Between a spinning rotor and a set of brake shoes lies a steel ring that an electromagnet pulls down to drive a pulley. Design that ring. Its friction face is the datum.

- Rotor face: flat out to radius 69, with 3.5 mm slot rows at radii 38.5, 52.2 and 65. The flux must cross six times.
- Brake shoes bear on the back from radius 75 outward. Their undersides are 4.98 mm above the rotor, and the stroke is 0.38 mm. Magnet flux runs round the rim between them.
- One shoe has a wall at radius 79.5.
- Six spring straps are riveted to the back at radius 68.5, 60° apart. The rivets are 6 mm; their tails are 8.5 mm across and 1.4 high, and must stay 1 mm below the friction face.
- Other rivet heads turn with it inside radius 30.3.
- 142 N m, dry and dusty; 20,000 a year.

Shoe height less stroke fixes the thickness at 4.6 mm. The ring must carry flux and be flat, so I stamp it from hot-rolled sheet like DD11, grind the friction face and blacken it without oil.

Two rows of slots at radii 45.5 and 58.8, each about midway between two of the rotor's rows, give the six crossings. They are 4.8 mm wide, a little more than the thickness, for the punches. Three bridges of 7.5 mm a row are enough, because the torque leaves near the rim and the inner rings pass on only their own share. There are no slots outside the second row, so the brake's flux has a whole rim to run in.

The outside is 157.5 mm: up to 3.75 mm lies under the shoes, and 0.75 mm stays free of the wall. The 64 mm bore clears the inner rivet heads by 1.7 mm. Each rivet has a 6.2 mm hole and a 9.5 mm counterbore, 2.6 mm deep. That leaves a 2 mm land under the strap and keeps the tail 1.2 mm below the face.

The model, in OpenSCAD:

```openscad
// Armature.

$fn = 96;

ARMATURE_SLOTS = [[[45.5, 7.5], [58.8, 7.5]], 4.8, 3];
ARMATURE_D = 157.5;
ARMATURE_BORE = 64;
ARMATURE_T = 4.6;
SPRINGS = 6;
OUTER_RIVET_R = 68.5;
SPRING_HOLE = 6.2;
COUNTERBORE_D = 9.5;
RIVET_LAND = 2;
SPRING_PITCH = 360 / SPRINGS; // degrees between neighbouring rivets
RIM_FN = 360;
eps = 0.01;

function polar(radius, angle) = radius * [cos(angle), sin(angle)];

function arc(radius, start, end, steps) =
    [for (i = [0 : steps]) polar(radius, start + (end - start) * i / steps)];

// Half circle about a slot's end, without its two end points
function cap(centre, radius, start) =
    [for (i = [1 : $fn / 2 - 1]) centre + polar(radius, start - 360 * i / $fn)];

module flux_slot(radius, width, start, sweep) {
    inner = radius - width / 2;
    outer = radius + width / 2;
    end = start + sweep;
    polygon(concat(
        arc(inner, start, end, $fn),
        cap(polar(radius, end), width / 2, end + 180),
        arc(outer, end, start, $fn),
        cap(polar(radius, start), width / 2, start)
    ));
}

// Radius, start and sweep of each flux slot; the bridges of neighbouring rows are staggered.
module flux_slots(rows, width, count) {
    pitch = 360 / count;
    for (row = [0 : len(rows) - 1]) {
        radius = rows[row][0];
        bridge = rows[row][1];
        gap = (bridge + width) / radius * 180 / PI;
        for (k = [0 : count - 1])
            flux_slot(radius, width, (k + row / 2) * pitch + gap / 2, pitch - gap);
    }
}

module armature_rivets() {
    for (k = [0 : SPRINGS - 1])
        translate(polar(OUTER_RIVET_R, k * SPRING_PITCH))
            children();
}

module armature() {
    difference() {
        linear_extrude(ARMATURE_T)
            difference() {
                circle(d = ARMATURE_D, $fn = RIM_FN);
                circle(d = ARMATURE_BORE, $fn = RIM_FN);
                flux_slots(ARMATURE_SLOTS[0], ARMATURE_SLOTS[1], ARMATURE_SLOTS[2]);
            }

        // the tails lie 1.2 below the friction face
        armature_rivets() {
            translate([0, 0, -eps])
                cylinder(d = SPRING_HOLE, h = ARMATURE_T + 2 * eps);
            translate([0, 0, -eps])
                cylinder(d = COUNTERBORE_D, h = ARMATURE_T - RIVET_LAND + eps);
        }
    }
}

armature();
```
